We need the left side panel of a bench heater: it lets cooling air out and holds the temperature probe's socket. Datum: the socket's middle on the housing's flank, a vertical cylinder of R390; x toward the nose, y up, z outward, in mm.

The two shells leave an opening 35 high, from the handle at x = -191 to x = 17, with front corners of R6. Their walls are 3 thick and lean in by 4° above and below y = 0, so beside the opening their inner faces lie 4.2 to 4.5 inside the flank. Behind them, ribs face outward 6.65 inside the flank and stop the panel at y = ±21.5.

The snap-in socket has a body 8 (x) x 16 (y) x 18 and a flange 12 x 20 x 1. Its plug, 8 x 16 x 20, is pulled out by hand with about 10 N and must be shielded from knocks. A label, 28.4 high, covers x = -105 to -14; from x = -36 on it narrows, to 23.8 at its front end.

About 13 m³/h of warm air leaves here. Nothing 4 mm thick may get in, and live boards lie behind. Yearly need: 4,000.

Live boards behind the panel call for a V0 grade, here PA6-GF30. It is moulded along the socket's axis, so the slots and the socket's pocket come out of the tool without slides.

Two rows of 20 upright slots lie behind the label's end. They are under 3 mm wide and about 12.3 long, and open about 1,200 mm². At 13 m³/h the air leaves at roughly 3 m/s.

The socket sits at the bottom of a pocket 23.5 mm square and 8 deep, which leaves about 4 to 8 mm round the plug. The rim rises there into a hood 6.4 mm high, so about 13 of the plug's 20 mm are sheltered.

Tongues 1.5 mm thick run along top and bottom to y = ±20.5. They stand between the shells' walls and ribs and hold the panel without screws. The vented wall is 2.5 mm thick and lies 1 mm below the rim.

CAD program (CadQuery, mm):

```python
"""Socket panel."""

import math
import cadquery as cq

DRAFT = 1
FLANK_R = 390
BAND_H, BAND_EDGE = 17.5, 1.5  # grey band of side panels and handle
PLAY = 0.15
ROOT_R = 0.75
PANEL_FROM, PANEL_TO, SOCKET_ANGLE = 10, 41.8, 39.3
PANEL_T, PANEL_RIM, PANEL_RIM_W, PANEL_END_R = 2.5, 1, 2.6, 6
PANEL_INSIDE = BAND_H - PLAY - PANEL_RIM_W
TONGUE_R, TONGUE_T, TONGUE_H = 383.6, 1.5, 20.5  # behind the shells' walls
VENT_COUNT, VENT_FIRST, VENT_PITCH = 20, 10.7, 0.64
VENT_W, VENT_L, VENT_ROW = 3, 12.4, 7.3
HOOD_H, HOOD_FROM, HOOD_FULL = 7, -36, -8  # guard round the socket; x from the socket's middle
HOOD_INSIDE, HOOD_BANK, HOOD_BLEND = 12.6, 18, 50
HOOD_CORE = 30.2
POCKET, POCKET_DEPTH, POCKET_R, POCKET_WALL = 23.5, 8, 3, 2
SOCKET = (8, 16, 18)


def sin(angle):
    return math.sin(math.radians(angle))


def cos(angle):
    return math.cos(math.radians(angle))


def tan(angle):
    return math.tan(math.radians(angle))


def panel_x(angle):
    return FLANK_R * sin(angle - SOCKET_ANGLE)


def panel_cut(angle):
    """A drafted cut across the panel at this flank angle, facing the nose."""
    origin = (panel_x(angle), 0, FLANK_R * (cos(angle - SOCKET_ANGLE) - 1))
    return cq.Plane(origin=origin, xDir=(0, 1, 0), normal=(cos(DRAFT), 0, -sin(DRAFT)))


def end_cut(x, z):
    """A drafted cut across the panel's front end, facing the tail."""
    return cq.Plane(origin=(x, 0, z), xDir=(0, 1, 0), normal=(-cos(DRAFT), 0, -sin(DRAFT)))


def beyond(plane):
    """A block that fills the side a plane faces."""
    return cq.Workplane(plane).rect(300, 300).extrude(300)


def along_flank(points, start, end):
    """A section (radius about the flank's axis, height), swept from one flank angle to another."""
    turn = start - SOCKET_ANGLE
    section = cq.Plane(origin=(0, 0, -FLANK_R), xDir=(sin(turn), 0, cos(turn)), normal=(-cos(turn), 0, sin(turn)))
    return cq.Workplane(section).polyline(points).close().revolve(end - start, (0, 0, 0), (0, 1, 0))


def flank_bar(inner, outer, inner_h, outer_h, start, end):
    """A curved bar between two radii, with a half height at each."""
    return along_flank([(inner, -inner_h), (outer, -outer_h), (outer, outer_h), (inner, inner_h)], start, end)


def nosed_outline(side, r, z):
    """A symmetric outline at height z, from one side's points; the last point's corners are rounded."""
    *back, (end, half) = side
    bend = r * (1 - cos(45))
    return (
        cq.Workplane(origin=(0, 0, z))
        .polyline([(x, -y) for x, y in back] + [(end - r, -half)])
        .threePointArc((end - bend, bend - half), (end, r - half))
        .lineTo(end, half - r)
        .threePointArc((end - bend, half - bend), (end - r, half))
        .polyline(back[::-1], includeCurrent=True)
        .close()
        .val()
    )


def hood_cheeks():
    """The sloping inside of the guard round the socket, which opens toward the label."""
    low = 6
    narrow = HOOD_INSIDE - low * tan(HOOD_BANK)
    back, bend = HOOD_FROM - 20, HOOD_FULL - 7
    flare = math.degrees(math.atan(4.5 / (bend - back)))

    def funnel(height):
        spread = height * tan(HOOD_BANK)
        half = narrow + spread
        side = [
            (back, narrow + 4.5 + spread / cos(flare)),
            (bend + spread * tan(flare / 2), half),
            (half, half),
        ]
        return nosed_outline(side, POCKET_R - 1 + spread, height - low)

    return (
        cq.Workplane(origin=(HOOD_FROM - 10, 0, -low))
        .box(80, 60, 3 * low, centered=(False, True, False))
        .cut(cq.Workplane(obj=cq.Solid.makeLoft([funnel(0), funnel(3 * low)], True)))
    )


def panel_blank():
    """A vented side panel whose rim rises to a hood at its front end."""
    half, inside = BAND_H - PLAY, PANEL_INSIDE
    end_x, rim_r = panel_x(PANEL_TO) - 2 * PLAY, FLANK_R + PANEL_RIM
    panel = (
        flank_bar(TONGUE_R, FLANK_R + HOOD_H, half, half - 0.3, PANEL_FROM, PANEL_TO + 1)
        .intersect(beyond(end_cut(end_x, TONGUE_R - FLANK_R)))
        .faces(">X")
        .edges("<Y or >Y")
        .fillet(PANEL_END_R)
    )

    def on_rim(x):
        return (x, math.sqrt(rim_r**2 - x**2) - FLANK_R)

    tail, foot = on_rim(panel_x(PANEL_FROM - 1)), on_rim(HOOD_FROM)
    top = HOOD_H - 0.6
    crest = (
        cq.Workplane("XZ")
        .moveTo(*tail)
        .threePointArc(on_rim((tail[0] + foot[0]) / 2), foot)
        .lineTo(HOOD_FULL, top)
        .lineTo(end_x + 5, top)
        .lineTo(end_x + 5, 20)
        .lineTo(tail[0] - 10, 20)
        .lineTo(tail[0] - 10, tail[1])
        .close()
        .extrude(BAND_H, both=True)
        .edges(cq.selectors.BoxSelector((HOOD_FROM - 1, -1, foot[1] - 1), (HOOD_FULL + 1, 1, top + 1)))
        .fillet(HOOD_BLEND)
    )
    panel = (
        panel.cut(crest)
        .edges(cq.selectors.NearestToPointSelector((end_x, 0, 2 * HOOD_H)))
        .fillet(BAND_EDGE)
    )

    # sunk field for vents and label
    field = flank_bar(FLANK_R, FLANK_R + 10, inside, inside + 10 * tan(HOOD_BANK), PANEL_FROM - 1, PANEL_TO)
    panel = panel.cut(field.cut(hood_cheeks()))

    # tongues
    tongues = flank_bar(TONGUE_R, TONGUE_R + TONGUE_T, TONGUE_H, TONGUE_H - 0.1, PANEL_FROM, PANEL_TO - 1.5)
    panel = panel.union(tongues.intersect(beyond(panel_cut(PANEL_FROM + 2))))

    # cored from behind
    core = (
        flank_bar(TONGUE_R - 1, FLANK_R - PANEL_T, inside + 0.5, inside + 0.3, PANEL_FROM - 1, PANEL_TO)
        .intersect(beyond(end_cut(end_x - 4, 0)))
        .edges(cq.selectors.RadiusNthSelector(-1))
        .fillet(ROOT_R)
    )
    panel = panel.cut(core)

    for k in range(VENT_COUNT):
        turn = VENT_FIRST + k * VENT_PITCH - SOCKET_ANGLE
        vents = (
            cq.Workplane(origin=(FLANK_R * sin(turn), 0, FLANK_R * (cos(turn) - 1) + 2))
            .pushPoints([(0, s * VENT_ROW) for s in (-1, 1)])
            .slot2D(VENT_L, VENT_W * cos(turn), 90)
            .extrude(-7, taper=DRAFT)
        )
        panel = panel.cut(vents)
    return panel


def hood_core():
    """The hollow behind the panel goes on into the root of the hood."""

    def outline(depth):
        spread = depth * tan(DRAFT)
        half = HOOD_CORE / 2 + spread
        return nosed_outline([(HOOD_FULL - spread, half), (half, half)], PANEL_END_R + spread, -1 - depth)

    return cq.Workplane(obj=cq.Solid.makeLoft([outline(0), outline(POCKET_DEPTH)], True))


def rounded_square(size, r):
    return cq.Sketch().rect(size, size).vertices().fillet(r)


def make_socket_panel():
    boss = (
        cq.Workplane(origin=(0, 0, -1))
        .placeSketch(rounded_square(POCKET + 2 * POCKET_WALL, POCKET_R + POCKET_WALL))
        .extrude(1 - POCKET_DEPTH - POCKET_WALL, taper=DRAFT)
    )
    pocket = (
        cq.Workplane(origin=(0, 0, 1))
        .placeSketch(rounded_square(POCKET, POCKET_R))
        .extrude(-1 - POCKET_DEPTH, taper=DRAFT)
    )
    opening = (
        cq.Workplane(origin=(0, 0, -POCKET_DEPTH))
        .rect(SOCKET[0] + 0.2, SOCKET[1] + 0.2)
        .extrude(-POCKET_WALL)
    )
    return panel_blank().cut(hood_core()).union(boss).cut(pocket).cut(opening)


result = make_socket_panel()
```
